This is the running surface of a robotic mower's driven wheels, used on turf all season.

- Seat: a glass-filled nylon rim, 44 mm wide, 232 mm in diameter at its inner edge and tapering by 0.5° a side towards the outer edge.
- Rolling diameter: 250 mm, which the travel speed is based on.
- Load: 140 N standing, 400 N in shocks; 12 N m of peak torque, which must not turn it on the rim.
- It must grip wet grass on a 25% slope without tearing the turf on the many passes, and shed clippings.
- Sun, rain, stones and kerbs.
- 2,400 a year.

A separate rubber ring could creep on the rim under torque. TPU moulded straight over the nylon wheel grips the whole seat: 12 N m is 103 N at the rim, spread over 32,000 mm². TPU also resists cuts from stones and kerbs.

The rim and rolling diameters leave a 9 mm layer. The tread is crowned by 0.3 mm, and its shoulders are rounded by 3 mm to spare the turf in turns.

For grip there are 48 grooves on each side, only 1.5 mm deep so that they don't dig. They are 4 mm wide at the bottom and open outward, to let clippings out. The two rows are offset by half a pitch, so one side grips while the other is between grooves. A 4 mm band in the middle stays uncut.

Every groove runs out at its own side with a little draft, so a mould parted at mid-width opens without slides.

The model, in build123d:

```python
"""Tyre."""

import functools
import math
from build123d import *

tan = lambda degrees: math.tan(math.radians(degrees))
AXLE_Z = 125
WHEEL_W = 44
RIM_R = 116
TREADS, TREAD_DEPTH = 48, 1.5


def rounded(corners):
    """A polygon of (u, v, corner radius)."""
    points = [c[:2] for c in corners]
    area = sum(a[0] * b[1] - a[1] * b[0] for a, b in zip(points, points[1:] + points[:1]))
    with BuildSketch(mode=Mode.PRIVATE) as s:
        Polygon(*(points if area > 0 else points[::-1]), align=None)
        for u, v, *r in corners:
            if r and r[0]:
                fillet(s.vertices().sort_by_distance((u, v, 0))[0], r[0])
    return s.sketch


def section(points):
    """A half section of (radius, z), to be revolved about z."""
    return Plane.XZ * rounded(points)


RIM_DRAFT = 0.5
rim_r = lambda z: RIM_R - z * tan(RIM_DRAFT)


@functools.cache
def make_tyre():
    shoulder, mid = 3, WHEEL_W / 2
    with BuildPart() as p:
        revolve(section([(rim_r(0), 0), (AXLE_Z - 0.3, 0, shoulder), (AXLE_Z, mid), (AXLE_Z - 0.3, WHEEL_W, shoulder), (rim_r(WHEEL_W), WHEEL_W)]), Axis.Z)
        for z, way, start in ((mid - 2, -1, 0), (mid + 2, 1, 180 / TREADS)):  # tread grooves
            with BuildSketch(Plane.XY.offset(z)):
                with PolarLocations(AXLE_Z - TREAD_DEPTH, TREADS, start):
                    Polygon((0, -2), (3, -3.5), (3, 3.5), (0, 2), align=None)
            extrude(amount=way * mid, taper=-0.6, mode=Mode.SUBTRACT)
    return p.part


result = make_tyre()
```
